An operator's control box stands on the end of a bracket and turns by 30° toward whoever is using it. It should stay where it is put. This part is the pivot.

Zero is the top of the bracket's eye, which has an 80.1 mm bore, is 130 mm across and 36 mm deep. Beneath it come a 3 mm plastic friction washer and a slotted round nut, M80 x 2 and 15 mm thick. The box's floor lies at 15 mm. It has a 56 mm hole in the middle and four M6 screws from inside, on radius 58 at 45°. A 9.5 mm cable and two 4 mm air hoses go up through the pivot and must not chafe as it turns.

The box weighs 12 kg and is 316 mm high; people lean on its top edge with 300 N. Splashes are likely. Yearly need: 60.

One turned piece serves as flange, journal and threaded end. I take S235 round bar of 150 mm and drill out the middle, since hollow bar of that size is stocked only with bores well over 56 mm. Bare, it would rust in the eye from the splashes, so it is zinc-plated, 8 µm thick; that leaves 0.08 mm of play in the eye.

- The flange is 142 mm across and 15 mm thick. It covers the eye and carries four M6 threads for the box, with the box's floor at the height asked for.
- The journal is 80 mm in the 80.1 mm bore. A 3 mm high groove of 76 mm under the flange keeps the corner clear of the eye's edge.
- The thread, M80 x 2, starts at the eye's lower face and ends at -58. Washer and nut reach to -54. Tightening the nut sets the friction. The nut alone doesn't keep it: for each newton of clamping the washer drags on the nut with about 0.2 x 44 = 8.8 N mm, and the thread holds it with only some 6.5, so turning the box would back it off. So a drop of medium thread locker goes on the thread, and cures with the box left still once the friction is set. A hook spanner still frees the nut when the washer has worn; it then gets a fresh drop.
- The bore is 56 mm, like the hole in the box's floor. Its lower edge is rounded by 4 mm, where cable and hoses bend.

Leaning gives 300 x 331 = 99 N m. At the groove that is about 3 MPa.

The model, in CadQuery:

```python
"""Box swivel."""

import cadquery as cq

LEAD_IN = 1
SHOULDER_R = 0.8
BOSS_Z = 1209
BOSS_H = 36
BOX_Z = 1260
SWIVEL_D = 80  # as turned; the zinc adds 0.008 all round
SWIVEL_BOLTS = (58, 4, 45)

top = BOX_Z - BOSS_Z - BOSS_H
bottom = -BOSS_H - 22

spigot = (
    cq.Workplane("XY", origin=(0, 0, bottom))
    .circle(SWIVEL_D / 2)
    .extrude(-3 - bottom)
    .edges("<Z")
    .chamfer(LEAD_IN)
    .edges(">Z")
    .chamfer(LEAD_IN / 2)
)
neck = cq.Workplane("XY", origin=(0, 0, -3)).circle((SWIVEL_D - 4) / 2).extrude(3)
flange = cq.Workplane("XY").circle(142 / 2).extrude(top).edges("%CIRCLE").chamfer(LEAD_IN)

# The neck has the smallest radius, so its two edges are the shoulders
part = (
    spigot.union(neck)
    .union(flange)
    .edges("%CIRCLE")
    .edges(cq.selectors.RadiusNthSelector(0))
    .fillet(SHOULDER_R)
)

# Bore, with a lead-in at the top and a rounded mouth at the bottom
part = part.cut(cq.Workplane("XY", origin=(0, 0, bottom)).circle(28).extrude(top - bottom))
part = part.faces(">Z").edges(cq.selectors.RadiusNthSelector(0)).chamfer(LEAD_IN)
part = part.faces("<Z").edges(cq.selectors.RadiusNthSelector(0)).fillet(4)

bolt_r, bolt_count, bolt_first = SWIVEL_BOLTS
bolts = (
    cq.Workplane("XY")
    .polarArray(bolt_r, bolt_first, 360, bolt_count)
    .circle(6 / 2)
    .extrude(top)
)

result = part.cut(bolts)
```
